Forty thousand of these wheels a year drive the rubber tracks of a pool cleaner, one on each side, in sandy pool water at 23 rpm. Along the axle from the wheel's inner end, two 12 × 24 × 6 mm bearings fill the ends of the span from 7 to 29 mm. Two 12-tooth gears (module 2, 20 degrees, profile shift +0.3) work inside the wheel from 0 to 12 mm, each with its axis 44 mm from the axle: one drives with 0.8 N m, 2 N m at peak, and the other takes power off for a brush. The track wraps at 68 mm inside radius, with its neutral line 2.5 mm further out. It has teeth 3.5 mm high, 22 mm wide, from 9 to 31 mm, at 7.5 mm pitch, and a second row from 0.5 to 5.5 mm; it must not wander sideways. Set down full of water, the cleaner may put 200 N on one wheel.

Gears at 44 mm centres with 12 teeth of module 2 call for a ring of 56 teeth: 2 × (56 − 12) / 2 = 44. At peak the tooth force is 2 / 0.012 = 167 N. I mould ring, rim and hub together in acetal, which runs wet without grease and doesn't swell much.

The rim has 59 grooves, because 2π × 70.5 / 59 gives the track's 7.5 mm pitch. A 2.5 mm flange stands in the gap between the two rows of track teeth and guides the track both ways.

The ring's outside radius is 61.6 mm. The second row of teeth reaches in to 64.5 mm and so passes clear. A 1.1 mm slit parts ring from rim, so neither becomes a thick lump that sinks.

A 3 mm web with eight ribs joins rim and hub. The bearing seats are 23.93 mm, a light press for the 24 mm rings. One mould half forms the ring gear, the other the rim and ribs.

CAD program (FreeCAD, mm):

```python
"""Front wheel."""

import FreeCAD as App
import Part
from FreeCAD import Vector
from math import acos, cos, degrees, pi, radians, sin, tan

WALL = 3
DRAFT = 0.7  # ribs, bosses and bores
GAP = 0.3  # between mouldings that only pass each other
FRONT_Z = 76
TRACK_X = 178
LUG_H = 3
BAND = 5
COG_W = 22
COG_H = 3.5
FRONT_COGS = 59
FRONT_RIM = FRONT_Z - LUG_H - BAND
WHEEL_X, WHEEL_W, HUB_FROM, HUB_W, GUIDE_FLANGE = 158, 31.5, 7, 29, 2.5
BEARING_D, BEARING_W = 24, 6  # 6901, stainless with rubber seals
MODULE, PRESSURE, SHIFT, BACKLASH = 2, 20, 0.3, 0.3
RING_TEETH = 56
FACE = 12
RING_SLIT = 1.1
UP = Vector(0, 0, 1)
DOWN = Vector(0, 0, -1)


def polar(r, angle):
    return r * cos(radians(angle)), r * sin(radians(angle))


def outline(points):
    """A closed polygon."""
    return Part.makePolygon(points + points[:1])


def skin(wires):
    return Part.makeLoft(wires, True, True)


def block(x0, x1, y0, y1, z0, z1, draft=DRAFT):
    """A pad or rib that has its size at z0 and narrows by draft toward z1."""
    lean = abs(z1 - z0) * tan(radians(draft))
    wires = []
    for z, d in ((z0, 0), (z1, lean)):
        wires.append(outline([Vector(x0 + d, y0 + d, z), Vector(x1 - d, y0 + d, z), Vector(x1 - d, y1 - d, z), Vector(x0 + d, y1 - d, z)]))
    return skin(wires)


def peg(z, way, d, length, draft=DRAFT):
    """A boss or a core pin of diameter d at its foot, narrowing by draft."""
    return Part.makeCone(d / 2, d / 2 - length * tan(radians(draft)), length, Vector(0, 0, z), way)


def turned(profile):
    """A solid of revolution about z through (radius, z)."""
    face = Part.Face(outline([Vector(r, 0, z) for r, z in profile]))
    return face.revolve(Vector(0, 0, 0), UP, 360)


def toothed(teeth, root, tip, thin, z):
    """An involute outline with a tooth on +x; thin comes off each flank."""
    angle = radians(PRESSURE)
    base = MODULE * teeth / 2 * cos(angle)
    middle = (2 * root + tip) / 3

    def roll(r):
        a = acos(base / r)
        return tan(a) - a

    def half(r):
        return degrees((pi / 2 + 2 * SHIFT * tan(angle)) / teeth + tan(angle) - angle - roll(r) - thin / base)

    def at(r, side, k):
        return Vector(*polar(r, 360 * k / teeth + side * half(r)), z)

    edges = []
    for k in range(teeth):
        edges += [
            Part.Arc(at(root, -1, k), at(middle, -1, k), at(tip, -1, k)).toShape(),
            Part.LineSegment(at(tip, -1, k), at(tip, 1, k)).toShape(),
            Part.Arc(at(tip, 1, k), at(middle, 1, k), at(root, 1, k)).toShape(),
            Part.LineSegment(at(root, 1, k), at(root, -1, k + 1)).toShape(),
        ]
    return Part.Wire(edges)


def cogged(radius, count, z0, z1):
    """A wheel's rim with grooves for the track's teeth, one of them on +x."""
    wires = []
    for z, d in ((z0, 0), (z1, (z1 - z0) * tan(radians(0.6)))):
        groove = [(radius - d, -2.3 - d), (radius - COG_H - GAP - d, -1.4 - d), (radius - COG_H - GAP - d, 1.4 + d), (radius - d, 2.3 + d)]
        wires.append(outline([Vector(*polar(r, 360 * k / count + degrees(v / r)), z) for k in range(count) for r, v in groove]))
    return skin(wires)


WEB_Z, RIM_FROM, RIM_WALL = FACE + 2, TRACK_X - COG_W / 2 - 0.5 - WHEEL_X, 2.5


def wheel(radius, cogs, ribs):
    """Grooved rim with a guide flange, web, ribs and a hub for two bearings, which the axle's shoulder and the side cover keep in."""
    inner, seat, mid = radius - COG_H - GAP - RIM_WALL, BEARING_D / 2 - 0.035, WEB_Z + WALL / 2
    flange = Part.makeCylinder(radius + 0.01, GUIDE_FLANGE, Vector(0, 0, RIM_FROM - GUIDE_FLANGE))
    part = cogged(radius, cogs, RIM_FROM, WHEEL_W).fuse(flange)
    part = part.cut(peg(WEB_Z, DOWN, 2 * inner, 12, -DRAFT))
    part = part.cut(peg(WEB_Z + WALL, UP, 2 * inner - 0.5, 20, -0.6))
    rib = block(13, inner + 1, -1.1, 1.1, WEB_Z + 2, HUB_W - 3, draft=0.6)
    hub = turned([(0, HUB_FROM), (14.7, HUB_FROM), (14.9, mid), (14.7, HUB_W), (0, HUB_W)])
    part = part.multiFuse([hub] + [rib.rotated(Vector(0, 0, 0), UP, (360 * k + 180) / ribs) for k in range(ribs)])
    low, high = HUB_FROM + BEARING_W, HUB_W - BEARING_W
    return part.cut(turned([(0, HUB_FROM), (seat + 0.5, HUB_FROM), (seat, HUB_FROM + 0.5), (seat, low), (11, low), (10.9, mid), (11, high), (seat, high),
                            (seat, HUB_W - 0.5), (seat + 0.5, HUB_W), (0, HUB_W)]))


def make_front_wheel():
    pitch, lean = MODULE * RING_TEETH / 2, WEB_Z * tan(radians(0.6))
    tip, root = pitch - MODULE * (0.85 - SHIFT), pitch + MODULE * (1.25 + SHIFT)
    part = wheel(FRONT_RIM, FRONT_COGS, 8)
    # Ring gear, and the slit that keeps it and the rim thin
    slit = peg(WEB_Z, DOWN, 2 * (root + RIM_WALL + RING_SLIT), WEB_Z, -DRAFT).cut(peg(WEB_Z, DOWN, 2 * root, WEB_Z))
    part = part.cut(slit)
    spaces = skin([toothed(RING_TEETH, tip + d, root + d, -BACKLASH / 2 - d, z) for d, z in ((lean, 0), (0, WEB_Z))])
    part = part.fuse(peg(WEB_Z, DOWN, 2 * (root + RIM_WALL), WEB_Z).cut(spaces))
    # Openings in the web, wider toward the rim
    x0, x1, wide = 39 - 13, 39 + 13, 16
    narrow = wide - 26 / tan(radians(72))
    corners = [Vector(x0, -narrow, WEB_Z), Vector(x1, -wide, WEB_Z), Vector(x1, wide, WEB_Z), Vector(x0, narrow, WEB_Z)]
    opening = Part.Face(outline(corners)).extrude(Vector(0, 0, WALL))
    opening = opening.makeFillet(6, [e for e in opening.Edges if e.BoundBox.ZLength > WALL / 2])
    for k in range(4):
        part = part.cut(opening.rotated(Vector(0, 0, 0), UP, 90 * k))
    return part.removeSplitter()


result = make_front_wheel()
Part.show(result)
```
